- Drum that turns half a turn on a slide and moves the slide 12 mm against a fixed roller.
- Heights in mm from the drum's underside.
- Roller: 7 across, fills 0.3 to 9.3. Distance from drum axis to roller: 20 released, 8 locked, both dead centres. Stop the drum 10° past each.
- Axle: 5.92 across, no grease; a collar 8 across carries the drum. Plate above at 48.2.
- Walls 26 from the axis. Below 2.2 one of them curves in, with a 7 radius, to the floor at -4.8.
- On top: vane 0.76 thick with its underside at 32.2, then a gear with a 28 hub and a 10 bore. Three M3 on a 19 circle reach 6.4 into the drum; a 3 mm dowel opposite one of them reaches 7.
- Loads: 182 N mm from the gear; 100 N at the roller when locked.
- 400 a year, low mass.

Acetal runs dry on the steel axle and weighs about 65 g where steel would weigh 360. At 400 a year it is turned from rod, and the groove is then milled.

The groove's centre line is an arc of 14 mm radius, centred 6 mm off the axis: 14 + 6 = 20 and 14 - 6 = 8. It is 200° long, so its closed ends are the stops. It is 7.1 mm wide, 10 mm deep and chamfered at the mouth to lead the roller in.

A 50.5 mm drum clears the walls by 0.75 mm, or about 0.5 mm where one curves in under its lower rim, and leaves 1.7 mm outside the groove. When locked, the roller bears where 13.7 mm of solid acetal backs it, at about 50 MPa. That is fit for moments, not for storage under load.

The 28 mm hub has three 4 mm holes for brass inserts, since M3 threads in plastic would wear, and a 3.1 mm hole for the dowel. A 9.95 mm spigot centres the gear and lengthens the bearing to 47.9 mm.

The model, in FreeCAD:

```python
"""Cam."""

from math import asin, cos, degrees, radians, sin

import FreeCAD as App
import Part
from FreeCAD import Vector


def polar(r, angle, at=Vector(0, 0, 0)):
    return at + Vector(r * cos(radians(angle)), r * sin(radians(angle)), 0)


FLAG_T = 0.76
HOUSING_H = 65
BEAM_Z = 49.4
STROKE = 12
THROW = STROKE / 2
CAM_D, CAM_TOP = 50.5, 38.8
CAM_H, CAM_EDGE = 22, 0.3
CAM_Z = CAM_TOP - CAM_H
CAM_TRACK_R, CAM_TRACK_W, CAM_TRACK_DEEP = 14, 7.1, 10
PAST_CENTRE = 10  # the groove's ends stop the cam this many degrees past each dead centre
TRACK_LEAN = degrees(asin(THROW * sin(radians(PAST_CENTRE)) / CAM_TRACK_R))
TRACK_START, TRACK_ARC = PAST_CENTRE + TRACK_LEAN, 180 + 2 * PAST_CENTRE  # clockwise, about the groove's own centre
CAM_BORE = 6
HUB_D, HUB_PCD, HUB_DEEP, SPIGOT_D, END_PLAY = 28, 19, 8.5, 9.95, 0.3
HUB_H, CAM_L = BEAM_Z - FLAG_T / 2 - CAM_Z, HOUSING_H - END_PLAY - CAM_Z
HUB_HOLES = [polar(HUB_PCD / 2, a) for a in (0, 120, 240)]
INSERT_D = 4
KEY_AT = polar(HUB_PCD / 2, 180)
KEY_HOLE = 3.1

cam = Part.makeCylinder(CAM_D / 2, CAM_H)

# Groove: two concentric arcs joined by round ends
centre = Vector(THROW, 0, 0)
inner, outer = CAM_TRACK_R - CAM_TRACK_W / 2, CAM_TRACK_R + CAM_TRACK_W / 2
track_end = TRACK_START - TRACK_ARC
track_mid = TRACK_START - TRACK_ARC / 2
start_tip = polar(CAM_TRACK_W / 2, TRACK_START + 90, polar(CAM_TRACK_R, TRACK_START, centre))
end_tip = polar(CAM_TRACK_W / 2, track_end - 90, polar(CAM_TRACK_R, track_end, centre))
outer_start, outer_end = polar(outer, TRACK_START, centre), polar(outer, track_end, centre)
inner_start, inner_end = polar(inner, TRACK_START, centre), polar(inner, track_end, centre)
track = Part.Wire([
    Part.Arc(outer_start, polar(outer, track_mid, centre), outer_end).toShape(),
    Part.Arc(outer_end, end_tip, inner_end).toShape(),
    Part.Arc(inner_end, polar(inner, track_mid, centre), inner_start).toShape(),
    Part.Arc(inner_start, start_tip, outer_start).toShape(),
])
cam = cam.cut(Part.Face(track).extrude(Vector(0, 0, CAM_TRACK_DEEP)))

# Rims of both cam faces and the mouth of the groove
edges = [e for e in cam.Edges
         if min(abs(e.CenterOfMass.z), abs(e.CenterOfMass.z - CAM_H)) < 1e-4]
cam = cam.makeChamfer(CAM_EDGE, edges)

hub = Part.makeCylinder(HUB_D / 2, HUB_H - CAM_H, Vector(0, 0, CAM_H))
spigot = Part.makeCylinder(SPIGOT_D / 2, CAM_L - CAM_H, Vector(0, 0, CAM_H))
cam = cam.multiFuse([hub, spigot]).removeSplitter()

holes = [Part.makeCylinder(CAM_BORE / 2, CAM_L + 2, Vector(0, 0, -1))]
for d, points in (INSERT_D, HUB_HOLES), (KEY_HOLE, [KEY_AT]):
    for p in points:
        holes.append(Part.makeCylinder(d / 2, HUB_DEEP, p + Vector(0, 0, HUB_H - HUB_DEEP)))
cam = cam.cut(holes)

result = cam
Part.show(result)
```
